Steel M4 screws fix a current transformer to a flat busbar at up to 720 V, and each needs an insulating foot between its tip and the bar. The foot goes on by hand over the screw's end, which has a 0.5 mm chamfer, stays on while the screw is loose and lets the tip turn as it tightens; measured from the bar's surface it has 10 mm along the screw before the case begins, and it may bear on a bar edge only 10 mm wide, centred on the screw. It takes 250 N of thrust and 20 N sideways along the bar, indoors in dry air up to 50 °C with the bar itself warmer, and at ten per transformer we use 200,000 a year.

The foot has to spread a screw's thrust, insulate its tip and stay on by itself. A flat shoe 13.5 mm across covers the 10 mm bar edge with 1.75 mm to spare each side. On a wide bar it presses with 250 N / 143 mm² = 1.7 MPa.

The tip is harder on the plastic: inside its chamfer it is 3 mm across, so 250 / 7.1 = 35 MPa. I chose PA6-GF30 V0 because the glass reduces creep there. The tip turns on a floor 3 mm thick, which also separates steel from bar. Round the outside, the surface path from bar to screw is about 11 mm.

The hub brings the height to 7 mm, inside the 10 mm gap. Its bore is 4.3 mm, with three flats 1.9 mm from the centre that grip the 4 mm thread lightly. A fully round bore that tight would be hard to push on and would drag as the screw turned.

It is moulded wholly in one half of the tool, on a short pin, so no slides are needed.

The model, in CadQuery:

```python
"""Clamp pad."""

import math

import cadquery as cq

DRAFT = 1
RIB_DRAFT = 0.5
KNOB_EDGE = 0.5
SHOE_D, SHOE_T, HUB_D, HUB_H = 13.5, 2, 7.5, 7
HUB_BORE, HUB_GRIP, HUB_FLOOR = 4.3, 3.8, 3  # three flats hold the pad on the M4 tip, which turns on the floor


def grip_wire(z, inset=0):
    """Bore outline with three flats, drawn in by inset."""
    radius = HUB_BORE / 2 - inset
    half_arc = 60 - math.degrees(math.acos((HUB_GRIP / 2 - inset) / radius))

    def at(angle):
        return radius * math.cos(math.radians(angle)), radius * math.sin(math.radians(angle))

    outline = cq.Workplane("XY", origin=(0, 0, z)).moveTo(*at(240 + half_arc))
    for middle in (0, 120, 240):
        outline = outline.lineTo(*at(middle - half_arc)).threePointArc(at(middle), at(middle + half_arc))
    return outline.close().val()


hub = cq.Workplane("XY").circle(HUB_D / 2).extrude(HUB_H, taper=DRAFT)
pad = (
    cq.Workplane("XY")
    .circle(SHOE_D / 2)
    .extrude(SHOE_T)
    .union(hub)
    .edges("%CIRCLE")
    .edges("not <Z")
    .fillet(KNOB_EDGE)
)

floor_inset = (HUB_H - HUB_FLOOR) * math.tan(math.radians(RIB_DRAFT))
socket = cq.Solid.makeLoft([grip_wire(HUB_H), grip_wire(HUB_FLOOR, floor_inset)], True)

result = pad.cut(cq.Workplane(obj=socket))
```
